An earthed tube has to surround the high-voltage terminal of a vacuum pump, receive the cable plug, and keep sideways pulls off the ceramic behind it. The pull is 20 N at the mouth.

All distances run outward from the port's sealing face. The fixed flange has a collar 35.92 mm across, from 7.5 to 2.5 mm behind that face. The bolted flange is 34 mm across, from 0.3 to 7.8 mm, with a rim groove 3 mm wide and 0.5 mm deep centred at 4.05 mm. Its screw heads reach 34 mm across and end at 11.8 mm. The terminal's tip is at 76.8 mm and should lie about 5 mm inside the mouth.

The plug's shell is 33.8 mm, and its spring latches in a groove 36 mm across and 3 mm wide, starting 20 mm inside the mouth. Another flange passes 22.3 mm from the axis. Bakes reach 200 °C. Output is 400 a year.

A turned 304 tube, 38.5 mm outside and 92 mm long, does all three jobs and clears the neighbouring flange by 3 mm.

The bore has three steps. At the inner end a 36 mm seat slides over the collar, and its shoulder stops on the collar's front, which fixes the mouth at 81.5 mm. Next, 34.5 mm clears the bolted flange and its screw heads. The last length is 34 mm, for the plug's shell. The latch groove leaves 1.25 mm of wall.

Three M2.5 screws, 120° apart, run through the wall into the flange's rim groove and hold the guard on. A 20 N pull at the mouth acts 89 mm from the collar's back edge, and the screws are 11.5 mm from it, so the worst-placed screw, pushing at 30° to the pull, takes about 180 N. The shell has 0.2 mm of play, which the plug's socket must absorb.

The mouth is open. With the plug out, a finger can touch the terminal, so the supply must be off and discharged.

The part in build123d (millimetres):

```python
"""Guard. z = 0 is its inner end, 10.5 mm behind the port's sealing face; z runs outward to the mouth.

NECK_X, PORT_X and GUARD_X are places along the pump, on the same axis.
"""

from collections import namedtuple
from build123d import *

Flange = namedtuple("Flange", "d t circle hole recess knife gasket_bore root")  # root: radius at the foot of the recess wall
CF16 = Flange(34, 7.5, 27, 4.4, 21.4, 18.3, 16, 0.4)
RIM_CHAMFER = 0.4
KNIFE_DEPTH = 0.65
GASKET_T = 2
BITE = 0.2
FLANGE_GAP = GASKET_T - 2 * (KNIFE_DEPTH + BITE)
NECK_X = -41
PORT_REACH = 44.5  # neck axis to the port's face
PORT_X = NECK_X + PORT_REACH
GUARD_D, GUARD_BORE, GUARD_L, GUARD_X = 38.5, 34, 92, -7
GUARD_SCREWS = 3
GUARD_THREAD = 2.5
GUARD_SEAT = 36
COLLAR_L = 5
GUARD_CLEAR, GUARD_CLEAR_L = 34.5, 24  # clears the bolted flange and its screw heads
LATCH_D, LATCH_W, LATCH_AT = 36, 3, 20  # groove for the plug's latching earth spring, from the mouth
GUARD_SEAT_L = PORT_X - CF16.t + COLLAR_L - GUARD_X
GUARD_SCREW_AT = PORT_X + FLANGE_GAP + CF16.t / 2 - GUARD_X
UP = (Align.CENTER, Align.CENTER, Align.MIN)
DOWN = (Align.CENTER, Align.CENTER, Align.MAX)

with BuildPart() as p:
    Cylinder(GUARD_D / 2, GUARD_L, align=UP)
    Hole(GUARD_BORE / 2)
    Cylinder(GUARD_CLEAR / 2, GUARD_CLEAR_L, align=UP, mode=Mode.SUBTRACT)
    Cylinder(GUARD_SEAT / 2, GUARD_SEAT_L, align=UP, mode=Mode.SUBTRACT)
    with Locations((0, 0, GUARD_L - LATCH_AT)):
        Cylinder(LATCH_D / 2, LATCH_W, align=DOWN, mode=Mode.SUBTRACT)
    rims = p.edges().filter_by(GeomType.CIRCLE).group_by(Axis.Z)
    chamfer(rims[0] + rims[-1], RIM_CHAMFER)
    with Locations((0, 0, GUARD_SCREW_AT)), PolarLocations(GUARD_D / 2, GUARD_SCREWS, 90):
        Cylinder(GUARD_THREAD / 2, 6, rotation=(0, 90, 0), mode=Mode.SUBTRACT)  # tapped

result = p.part
```
